A survey drone cruises at 110 km/h behind a 5 kW two-stroke engine. It needs a pusher propeller that drives it there and survives daily field use.

Engine side: the crank's flange is 50 mm across, with a 10 mm pilot 44 mm long and four M5 threads on a 30 mm circle. Torque is 6 N·m, 7 at peak, at up to 7,500 rpm. Seen from behind, the crank turns anticlockwise. A clamp plate, 72 mm across, bears on the rear face.

Surroundings: the blades of the lift rotors pass 343 mm from the crank's axis, and the engine shakes on rubber mounts. The ground is 431 mm below the axis, with grass and grit.

Supply: 60 a year, plus spares.

Diameter comes first. The lift rotors pass at 343 mm, so a radius of 295 mm leaves 48 mm for engine shake and bending blades. At 7,500 rpm the tips run at 232 m/s, about two thirds of the speed of sound.

The pitch is 15 inches, 381 mm. At 110 km/h the air alone accounts for 4,800 rpm, which leaves the engine room to pull up to 7,500.

I choose beech with two blades, routed from a planed blank, face and back in turn, then varnished. Each propeller is then balanced on a shaft through its bore, with more varnish on the lighter blade: at 7,500 rpm, one gram too much at a tip pulls at the crank with 180 N. The grain runs along the blades, where the centrifugal pull acts. If a blade strikes something, wood breaks before the crankshaft bends.

The hub is 54 mm wide and 24 mm thick. Between the screw holes and the hub's two free sides more than 13 mm of wood remains. The blades grow out of the hub's square section and become a pure aerofoil by 124 mm radius, so there is no sudden step at the root. The trailing edge is left about 1.6 mm thick, because a sharper one would chip.

The part in FreeCAD (millimetres):

```python
"""Pusher."""

import math
import FreeCAD as App
import Part
from FreeCAD import Vector

EDGE = 0.8
NOSE_DRAFT = 0.012
PUSHER_HUB = (52, 54, 24)
PUSHER_PCD = 30
PILOT = (10, 44)
PUSHER_ROWS = [  # 23 x 15 inch: radius, chord, pitch angle, thickness, share of the hub's square section
    (26, 46, 24, 0.30, 1), (44, 45, 25, 0.28, 0.8), (66, 44, 25, 0.24, 0.42), (92, 45, 25, 0.19, 0.12), (124, 47, 24, 0.15, 0),
    (165, 46, 20, 0.13, 0), (210, 40, 16, 0.12, 0), (250, 32, 13.5, 0.12, 0), (278, 23, 12, 0.13, 0), (295, 11, 11.5, 0.22, 0),
]


def polar(radius, angle):
    return radius * math.cos(math.radians(angle)), radius * math.sin(math.radians(angle))


def spaced(first, last, count):
    return [first + (last - first) * k / (count - 1) for k in range(count)]


def foil_point(u, side, chord, thick, camber=0.0):
    """x behind the leading edge (negative) and height of a NACA section, at the root u of the chord fraction."""
    s = u ** 2
    half = 5 * thick * chord * (0.2969 * u - 0.126 * s - 0.3516 * s**2 + 0.2843 * s**3 - 0.1036 * s**4) + EDGE * s
    line = camber * chord * (1 - ((s - 0.4) / (0.4 if s < 0.4 else 0.6)) ** 2)
    return -chord * (s + NOSE_DRAFT * u) / (1 + NOSE_DRAFT), side * half + line


def drilled(holes, reach=200):
    """Drills along z for a list of x, y, diameter."""
    return [Part.makeCylinder(d / 2, 2 * reach, Vector(x, y, -reach)) for x, y, d in holes]


def circle_of(pcd, count=4):
    return [polar(pcd / 2, 360 * (k + 0.5) / count) for k in range(count)]


def pusher_section(row):
    """Back, trailing edge, face and leading edge of a blade as rows of points; x runs along the blade, z aft."""
    radius, chord, angle, thick, square = row
    _, width, height = PUSHER_HUB
    steps = spaced(0.16, 1, 9)
    pitch = App.Rotation(Vector(0, 0, 1), -angle)

    def point(u, side):
        x, z = foil_point(u, side, chord, thick, 0.02)
        turned = pitch.multVec(Vector(x + 0.48 * chord, -z, 0))
        ahead, aft = turned.x, turned.y
        share = (u * u - steps[0] ** 2) / (1 - steps[0] ** 2)
        block = (width / 2, 0) if u == 0 else (width * (0.5 - share), -side * height / 2)
        return Vector(radius, ahead + (block[0] - ahead) * square, height / 2 + aft + (block[1] - aft) * square)

    back, face = ([point(u, side) for u in steps] for side in (1, -1))
    return back, [back[-1], (back[-1] + face[-1]) * 0.5, face[-1]], face[::-1], [face[0], point(0, 1), back[0]]


def spline(points):
    curve = Part.BSplineCurve()
    curve.interpolate(Points=points, Parameters=spaced(0, 1, len(points)))
    return curve.toShape()


length, width, height = PUSHER_HUB
sections = [Part.Wire([spline(points) for points in pusher_section(row)]) for row in PUSHER_ROWS]
blade = Part.makeLoft(sections, True, False, False, 8)  # solid, smooth, open, degree up to 8

hub = Part.makeBox(length, width, height, Vector(-length / 2, -width / 2, 0))
piece = hub.fuse([blade, blade.rotated(Vector(0, 0, 0), Vector(0, 0, 1), 180)]).removeSplitter()
piece = piece.cut(drilled([(0, 0, PILOT[0] + 0.1), *((x, y, 5.5) for x, y in circle_of(PUSHER_PCD))]))

result = piece
Part.show(result)
```
